- Spreads the gas that enters an ion source's quartz discharge cup, and hides the metal nozzle from the plasma.
- Datum: the inside of the cup's floor, which has a 17 mm hole round the nozzle. The cup is 356 mm wide inside.
- Nozzle: 12 mm across, on the cup's axis. Four 2 mm outlets point sideways, 1.8 mm above the floor. Its shoulder is at 7.3 mm, and an M6 stud rises 13 mm from there.
- On the stud go a wave washer, 0.7 mm high when pressed, then this part, then a nut that needs 8 mm of thread.
- Plasma of argon, oxygen or nitrogen; the part is taken off for acid cleaning.
- 40 a year.

Whatever faces the plasma gets sputtered, so metal would end up on the wafer. Quartz is what the cup is made of already; it adds no new material and stands the same acid.

The shape is a flat disc, 80 mm across, resting 8 mm above the cup's floor. Gas from the side outlets runs outward under it and enters the plasma all round its edge, instead of as four jets. Seen from the plasma, the floor's 17 mm hole is visible only at a grazing angle: 8 mm of height over 31.5 mm of overlap, about 14 degrees.

At 4 mm thick the disc leaves 8.3 mm of stud for the nut. The centre hole is 6.6 mm, which leaves 0.3 mm round the stud so that the metal does not wedge the quartz as it warms. It is cut from sheet, with no step or thread to start a crack.

The part in FreeCAD (millimetres):

```python
"""Baffle. Z counts from its underside, which lies 8 mm above the inside of the cup's floor."""

import FreeCAD as App
import Part
from FreeCAD import Vector

CLEAR = {2: 2.4, 3: 3.4, 4: 4.5, 5: 5.3, 6: 6.6, 8: 9}
BAFFLE_D = 80
BAFFLE_T = 4


def disc(d, z0, z1, bore=0):
    base = Vector(0, 0, z0)
    body = Part.makeCylinder(d / 2, z1 - z0, base)
    if bore:
        body = body.cut(Part.makeCylinder(bore / 2, z1 - z0, base))
    return body


d = BAFFLE_D
bore = CLEAR[6]
length = BAFFLE_T

result = disc(d, 0, length, bore)
Part.show(result)
```
